The fuse carrier of a 690 V switch needs a pane through which the three fuses can be seen and tested. From the point midway between the fuse jaws, in the box's cover plane, its seat is 147.2 mm wide from y = -88 to 95 mm, with the outer face curving from z = 39 down to 30 mm; the opening below is 143 mm wide, between rims whose lower edges lie at z = 21 mm. The fuses' live lugs top out at z = 31 mm near y = -29 and 36 mm, at x = 0 and ±57 mm, wander by 2.5 mm, and must be stopped at that height when a fuse is pushed in by hand with its lugs near y = -38 and 27 mm, whence it slides 9 mm along the carrier's T-slots to its place; a 2 mm probe must reach them but no 2.5 mm wire, and a release button at x = -45 to -42 mm, y = -77 mm moves 6 mm toward +x. A marking plate of 16 x 8 x 0.5 mm at y = -77 mm and a type label of 28 x 8 x 0.3 mm at y = -18 mm, both at x = 0, are glued into the outer face. We need 2,000 a year, removable without damage.

Clear, tough and flame-retardant points to polycarbonate. A pane cut from sheet would need hooks, collars and stops added, so I mould it in one piece, 2 mm thick.

Six test holes are 2.4 mm wide, under the 2.5 mm limit, and 5.5 mm long because the lugs wander. Each has a raised collar whose top is 9.5 mm above the lug, which keeps a fingertip away while a probe passes. Pairs of ribs under the pane end 0.3 mm above the lugs and stop an entering fuse.

Four snap hooks, 8 mm wide and 1.8 mm thick, catch under the rims. The shorter ones are about 10 mm long and bend 0.7 mm, a strain of 1.5 x 1.8 x 0.7 / 10.3² = 1.8 %, which polycarbonate bears. Their catch faces are square, so they hold against a fuse's push, and would sooner break than let the pane be prised out. To remove it, take the carrier off the switch and the fuses out of it, press the hooks inward from below, one side at a time, and lift the pane with a blade in the notches at the far corners.

The button's slot is 9.5 mm long, and its end is the button's stop. Two guards beside the outer far lugs lengthen the path to the pane's edge.

The part in CadQuery (millimetres):

```python
"""Window."""

from math import radians, sqrt, tan
import cadquery as cq

WALL = 2.5
DRAFT = 0.5
GATE_ROOM = 0.5  # for a gate's vestige
POLE = 57
POLES = (-POLE, 0, POLE)
GRIP_LUG_Z = 40
GRIP_LUG_H = 10
FUSE_Z = -19
CARRIER_W, CARRIER_Y = 184, (-143, 95)
CROWN_Y, CROWN_H = -115, 40
ABOVE = CROWN_H + 2
SIGHT_W = 143
SIGHT_RIM = 21
POCKET_FLOOR = FUSE_Z + GRIP_LUG_Z
WINDOW_W, WINDOW_Y, WINDOW_T = 147, -88, 2
PANE = (CROWN_H - 0.5, 2400)  # height and radius: it sinks between the carrier's rails toward the pivot
PROBES_Y = (-28.8, 36)  # the test holes lie over the grip lugs
PROBE_HOLE, PROBE_COLLAR, PROBE_TAPER = (5.5, 2.4), (12, 9), 10  # oblong, as the lugs' spacing strays
PROBE_TOP = POCKET_FLOOR + GRIP_LUG_H + 9.5  # the collars keep a finger 9 from the lugs
DIMPLE_D, DIMPLE_Y, DIMPLE_DEPTH = 12, 56, 0.5
PRY_NOTCH, PRY_Y = (4, 8), 83  # at the window's far corners
TYPE_LABEL, TYPE_LABEL_Y = (28, 8, 0.3), -18
TYPE_LABEL_SEAT = PANE[0] - 2.3
MARK, MARK_Y = (16, 8, 0.5), -77
MARK_SEAT = PANE[0] - 0.8
HOOKS_Y, HOOK_W = (-55, 57), 8
HOOK_T, HOOK_BARB, HOOK_NOSE = 1.8, 0.8, 3
RELEASE_W = 5
BUTTON_X = (-45, -42)
RELEASE_TRAVEL = 6
LUG_STOPS_Y, LUG_STOP_PITCH, LUG_STOP_T = [(-40, -34), (24, 31)], 10, 1.8  # ribs under the window
LUG_GUARD_X, LUG_GUARD_Y, LUG_GUARD_Z = (70.2, 71.8), (26, 44), 26


def pads(xs, width, y, z):
    """Moulded blocks, width across at z[0], narrowing toward z[1]."""
    return (
        cq.Workplane("XY", origin=(0, (y[0] + y[1]) / 2, z[0]))
        .pushPoints([(x, 0) for x in xs])
        .rect(width, y[1] - y[0])
        .extrude(z[1] - z[0], taper=DRAFT)
    )


def oblongs(y, size, z, draft):
    """Moulded oblongs at the poles, narrowing from z[0] toward z[1]."""
    return (
        cq.Workplane("XY", origin=(0, y, z[0]))
        .pushPoints([(x, 0) for x in POLES])
        .slot2D(*size, 90)
        .extrude(z[1] - z[0], taper=draft)
    )


def recess(size, at, floor, radius):
    """A cutter with rounded corners, from the floor up."""
    return (
        cq.Workplane("XY", origin=(*at, floor))
        .rect(*size)
        .extrude(ABOVE - floor)
        .edges("|Z")
        .fillet(radius)
    )


def arch_height(arch, y):
    height, radius = arch
    return height - (y - CROWN_Y) ** 2 / (2 * radius)


def above(arch, sink):
    """All that lies above an arched face of the carrier, lowered by sink."""
    height, radius = arch
    near, far = CARRIER_Y[0] - ABOVE, CARRIER_Y[1] + ABOVE
    near_z, far_z = [height - radius + sqrt((radius - sink) ** 2 - (y - CROWN_Y) ** 2) for y in (near, far)]
    return (
        cq.Workplane("YZ", origin=(-CARRIER_W, 0, 0))
        .moveTo(near, near_z)
        .threePointArc((CROWN_Y, height - sink), (far, far_z))
        .lineTo(far, 2 * ABOVE)
        .lineTo(near, 2 * ABOVE)
        .close()
        .extrude(2 * CARRIER_W)
    )


near, far = WINDOW_Y + GATE_ROOM, CARRIER_Y[1] - GATE_ROOM
window = (
    cq.Workplane("XY", origin=(0, (near + far) / 2, SIGHT_RIM))
    .placeSketch(cq.Sketch().rect(WINDOW_W - 0.2, far - near).vertices().fillet(1))
    .extrude(ABOVE - SIGHT_RIM, taper=DRAFT)
    .intersect(above(PANE, WINDOW_T))
)

leg, tip = SIGHT_W / 2 - 0.1, SIGHT_RIM - HOOK_NOSE
hook = [(leg, ABOVE), (leg, SIGHT_RIM), (leg + HOOK_BARB, SIGHT_RIM), (leg + HOOK_BARB, SIGHT_RIM - 1),
        (leg - 0.1, tip), (leg - HOOK_T + 0.3, tip), (leg - HOOK_T, ABOVE)]
for side in (-1, 1):
    for y in HOOKS_Y:  # snap hooks
        window = window.union(
            cq.Workplane("XZ", origin=(0, y + HOOK_W / 2, 0))
            .polyline([(side * x, z) for x, z in hook])
            .close()
            .extrude(HOOK_W)
        )
window = window.cut(above(PANE, 0))

# Collared test holes, dimples, notches to lift it by once its hooks are pressed in, the slot of the release's button, and the seats of marking plate and label
for y in PROBES_Y:
    face = arch_height(PANE, y)
    window = window.union(oblongs(y, PROBE_COLLAR, (face - WINDOW_T / 2, PROBE_TOP), PROBE_TAPER))
    window = window.cut(oblongs(y, PROBE_HOLE, (PROBE_TOP, face - WALL), DRAFT))

face = arch_height(PANE, DIMPLE_Y)
dimple_floor_r = DIMPLE_D / 2 - 2 * DIMPLE_DEPTH * tan(radians(60))
for x in POLES:
    window = window.cut(
        cq.Workplane(
            obj=cq.Solid.makeCone(
                dimple_floor_r, DIMPLE_D / 2, 2 * DIMPLE_DEPTH, cq.Vector(x, DIMPLE_Y, face - DIMPLE_DEPTH)
            )
        )
    )

for x in (-WINDOW_W / 2, WINDOW_W / 2):
    window = window.cut(recess((2 * PRY_NOTCH[0], PRY_NOTCH[1]), (x, PRY_Y), SIGHT_RIM, 1))

slot_x = (BUTTON_X[0] - 0.5, BUTTON_X[1] + RELEASE_TRAVEL)
window = window.cut(
    recess((slot_x[1] - slot_x[0], RELEASE_W), ((slot_x[0] + slot_x[1]) / 2, MARK_Y), SIGHT_RIM, 0.4)
)
for size, y, z in ((MARK, MARK_Y, MARK_SEAT), (TYPE_LABEL, TYPE_LABEL_Y, TYPE_LABEL_SEAT)):
    window = window.cut(recess((size[0] + 0.4, size[1] + 0.4), (0, y), z, 1))

# Ribs stop an entering fuse's grip lugs level with the T-slots
rib_xs = [x + side * LUG_STOP_PITCH / 2 for x in POLES for side in (-1, 1)]
for y in LUG_STOPS_Y:
    top = arch_height(PANE, y[0]) - WINDOW_T + 0.1
    window = window.union(pads(rib_xs, LUG_STOP_T, y, (top, POCKET_FLOOR + GRIP_LUG_H + 0.3)))

# Guards lengthen the way from the outer far lugs to the window's edges
guard_x = sum(LUG_GUARD_X) / 2
top = arch_height(PANE, LUG_GUARD_Y[0]) - WINDOW_T + 0.1
window = window.union(
    pads((-guard_x, guard_x), LUG_GUARD_X[1] - LUG_GUARD_X[0], LUG_GUARD_Y, (top, LUG_GUARD_Z))
)

result = window
```
